The upper shell of a spraying drone's nose keeps rain and mist off the electronics and carries a radar. Datum: the front frame's middle; x left, y aft, z up, in mm.

- Lower shell: rim at z = 47 with a foam gasket, back wall at y = -42; it takes 2.9 mm screws at (±150, -172) and (±152, -132).
- Face shell: meets this one on a plane through (0, -224, 32) that leans forward 21.5° at the top.
- Radar: 0.45 kg, foot 100 mm in diameter at (0, -161, 101), three M4 threads on a 72 mm circle, a cable in the middle and a sealing ring of 85 mm.
- Two cameras: 12 mm barrels at (±63, -223, 82), looking forward and 20° upward. A bar behind them is drawn up by M3 screws at (±76, -192).
- The frame behind the nose should be covered too; the tank's front wall stands at y = 26, and from x = ±86 outward its corners run back at 43°.
- Two rails, at x = 143 to 168 on each side, run aft from y = 28; their tops rise at 14.5° from z = 47.5 there.
- Sun, chemicals, hosing. 30,000 a year.

ASA keeps its colour and toughness in sunlight, and moulding gives the whole shape in one piece with a 2.4 mm wall.

The mould opens upward. So the radar gets a turret that flares 15° toward its foot: it releases easily and stiffens the roof under the 0.45 kg. The cameras look across the opening direction. Their holes are therefore drilled in a jig afterwards, square to small flats on two rounded pods, which avoids two slides.

Each M3 screw passes a post that ends at z = 67. The bar is pulled against these posts, so the cameras' spacing depends on the bar and not on the plastic.

The shell runs aft over the frame to y = 22 in the middle and stops about 5 mm before the tank. That leaves it open behind the lower shell's back wall, so a thin inner skirt stands on the rim there and closes the electronics' room. Four ears with 3.2 mm holes take the screws.

The model, in CadQuery:

```python
"""Nose hood."""

import math
import cadquery as cq

SLIGHT = 0.6
CLEAR = {2.9: 3.2, 3: 3.4, 4: 4.5}
SHELL_WALL, RIM = 2.4, 48
SEAM = ((0, -224, 32), 0, -21.5)
CHIN_FACET, BACK_FACET, FLANK = ((0, -200, -80), 0, -88.5), ((0, -42, RIM), 180, -1.5), ((143, -224, RIM), 87.5, 3)
NOSE = [((0, -320, 0), 0, 0), ((0, -237, 66), 0, 84), FLANK, (*FLANK[:2], -3), CHIN_FACET, ((136, -150, -76), 87, -45),
        BACK_FACET, (*BACK_FACET[:2], 3), ((106, -78, RIM), 135, -1.5), ((106, -78, RIM), 135, 3)]
UPPER_EYE = ((63, -223, 82), 0, 20)
BROW_R = 10
BROW = [((63, -260, 82), 0, 0), ((63, -219, 92.5), 0, 84), ((73, -222, 85), 80, 18), ((53, -222, 85), -84, 25), ((63, -128, 96), 180, 35), ((63, -200, 50), 0, -90)]
RADAR_AT = (0, -161, 101)
RADAR_D = 102
TURRET_FLARE, FOREHEAD = 15, [((0, -233, 66), 0, 33), ((0, -190, 95), 0, 86), ((63, -200, 85), 90, 10), ((0, -150, 90), 180, 10), ((0, -200, 54), 0, -90)]
BROW_SCREW = (76, -192, 83)
BAR_TOP = 67
BACK = [((0, -100, 82), 0, 84), ((0, 22, RIM), 180, 4), ((100, 0, RIM), 90, 4), ((0, -135, RIM), 0, 4), ((0, 0, 20), 0, -90)]
SHOULDER = [((110, 10, 115), 0, 77), ((118, 27, 118), 0, 90), FLANK, ((143, 0, 102), 78, 45), ((76, 0, 104), -80, 42), ((150, 76, RIM), 220, 8),
            ((140, 42, 113), 180, 30), ((110, -205, RIM), 0, 10), ((110, 0, 20), 0, -90)]
NOSE_EARS = [(150, -172), (152, -132)]
SKIRT_T = 1.2
EYE_D = 12

FRONT = cq.Location((0, -228, 481), (1, 0, 0), -3.5)
RAILS = cq.Location((0, 0, 565), (1, 0, 0), 11)  # midway between the rails' top faces


def sin(angle):
    return math.sin(math.radians(angle))


def cos(angle):
    return math.cos(math.radians(angle))


def tan(angle):
    return math.tan(math.radians(angle))


def facing(bearing, rise):
    return cq.Vector(sin(bearing) * cos(rise), -cos(bearing) * cos(rise), sin(rise))


def drafted(outline, level, height, draft, inset=0):
    """An extrusion that narrows by draft; outline gives its sketch for an inset."""
    top = outline(inset + height * tan(draft)).moved(cq.Location((0, 0, height)))
    return cq.Workplane("XY", origin=(0, 0, level)).placeSketch(outline(inset), top).loft(ruled=True)


def beyond(point, normal, size=900):
    """All that lies on one side of a plane."""
    plane = cq.Plane(origin=point, normal=normal)
    return cq.Workplane(plane).box(2 * size, 2 * size, size, centered=(True, True, False))


def mirrored(facets):
    return [((-x, y, z), -bearing, rise) for (x, y, z), bearing, rise in facets]


def symmetric(facets):
    return facets + mirrored([f for f in facets if f[1] % 180])


def faceted(facets, radius, inset=0):
    """A block cut to its facets, with every edge rounded; with inset, the same block that much smaller all round."""
    block = cq.Workplane("XY").box(2000, 2000, 2000)
    for point, bearing, rise in facets:
        normal = facing(bearing, rise)
        block = block.cut(beyond(cq.Vector(point) - normal * radius, normal, 4000))
    layer = block.solids().val().shell([], radius - inset)
    outside = max(layer.Shells(), key=lambda shell: shell.Area())
    return cq.Workplane(obj=cq.Solid.makeSolid(outside))


def both_sides(facets, radius, inset):
    return [faceted(f, radius, inset) for f in (facets, mirrored(facets))]


def eye_pods(facets, eye, radius, inset):
    """Round ridges that end in a flat for a camera."""
    out = facing(*eye[1:])
    front = beyond(cq.Vector(eye[0]) - out * inset, out)
    return [
        pod.cut(front).faces(cq.selectors.DirectionMinMaxSelector(out)).edges().fillet(3.6 - inset)
        for pod in both_sides(facets, radius, inset)
    ]


def turret(inset):
    r = RADAR_D / 2 + 3
    return (
        cq.Workplane("YZ", origin=RADAR_AT)
        .polyline([
            (0, -inset),
            (r - inset * tan(45 - TURRET_FLARE / 2), -inset),
            (r + 42 * tan(TURRET_FLARE) - inset / cos(TURRET_FLARE), -42),
            (0, -42),
        ])
        .close()
        .revolve(360, (0, 0), (0, 1))
        .edges(">Z")
        .fillet(5 - inset)
    )


def hood_skin(inset=0):
    """The nose with the radar's turret, the upper cameras' pods and the shoulders."""
    skin = faceted(symmetric(NOSE), 12, inset)
    for body in [turret(inset), *eye_pods(BROW, UPPER_EYE, BROW_R, inset), faceted(symmetric(FOREHEAD), 14, inset),
                 faceted(symmetric(BACK), 6, inset), *both_sides(SHOULDER, 6, inset)]:
        skin = skin.union(body)
    return skin


def ear_outline(inset):
    return cq.Sketch().rect(16.6 - 2 * inset, 6.8 - 2 * inset).vertices().fillet(3 - inset)


def skirt_outline(inset):
    shift = inset * tan(22.5)
    half = [(70 - shift, BACK_FACET[0][1] - inset), (200 - inset, -172 - shift), (200 - inset, -300 + inset)]
    points = half + [(-x, y) for x, y in half[::-1]]
    return cq.Sketch().polygon(points + points[:1]).vertices(">Y").fillet(12 - inset)


def skirt(foot):
    """A thin wall inside a hood, which stands on the rim below it."""
    return drafted(skirt_outline, foot, 70, -SLIGHT, 0.6).cut(drafted(skirt_outline, foot, 70, SLIGHT, 0.6 + SKIRT_T))


BELOW_RIM = beyond((0, 0, RIM), (0, 0, -1))
BEFORE_SEAM = beyond(SEAM[0], facing(*SEAM[1:]))
UNDER_RAILS = cq.Workplane(obj=beyond((0, 0, 1.5), (0, 0, -1)).val().moved(FRONT.inverse * RAILS))
NOSE_SEATS = [(s * x, y) for x, y in NOSE_EARS for s in (1, -1)]

hood = hood_skin()

# Screw ears that stand out from the rim
ear = drafted(ear_outline, RIM, 3, 2)
for x, y in NOSE_SEATS:
    hood = hood.union(ear.translate((x - math.copysign(4.7, x), y, 0)))

hood = hood.cut(hood_skin(SHELL_WALL))
mid_wall = hood_skin(SHELL_WALL / 2)
hood = hood.union(skirt(RIM).intersect(mid_wall))

# Screw posts under the brow
foot = BAR_TOP - BROW_SCREW[2]
for s in (1, -1):
    at = (s * BROW_SCREW[0], *BROW_SCREW[1:])
    post = (
        cq.Workplane("XZ", origin=at)
        .polyline([(0, foot), (3.5, foot), (3.8, -2), (5.6, -2), (6.2, 14), (0, 14)])
        .close()
        .revolve(360, (0, 0), (0, 1))
    )
    hood = hood.union(post.intersect(mid_wall))
    head = cq.Solid.makeCone(3.8, 3.8 + 16 * tan(2), 16, cq.Vector(*at), cq.Vector(0, 0, 1))
    hood = hood.cut(cq.Workplane(obj=head))
    hood = hood.cut(cq.Workplane("XY", origin=at).circle(CLEAR[3] / 2).extrude(-16))

hood = hood.cut(BELOW_RIM).cut(BEFORE_SEAM).cut(UNDER_RAILS)

# The radar's cable hole and screws
radar_holes = (
    cq.Workplane("XY", origin=(RADAR_AT[0], RADAR_AT[1], RADAR_AT[2] + 1))
    .circle(24 / 2)
    .polarArray(36, 60, 360, 3)
    .circle(CLEAR[4] / 2)
    .extrude(-5)
)
hood = hood.cut(radar_holes)

ear_holes = cq.Workplane("XY", origin=(0, 0, RIM + 3)).pushPoints(NOSE_SEATS).circle(CLEAR[2.9] / 2).extrude(-4)
hood = hood.cut(ear_holes)

# The upper cameras' eyes
(eye_x, eye_y, eye_z), out = UPPER_EYE[0], facing(*UPPER_EYE[1:])
for x in (eye_x, -eye_x):
    eye = cq.Solid.makeCylinder(EYE_D / 2, 4 + 1, cq.Vector(x, eye_y, eye_z) + out, out * -1)
    hood = hood.cut(cq.Workplane(obj=eye))

result = hood
```
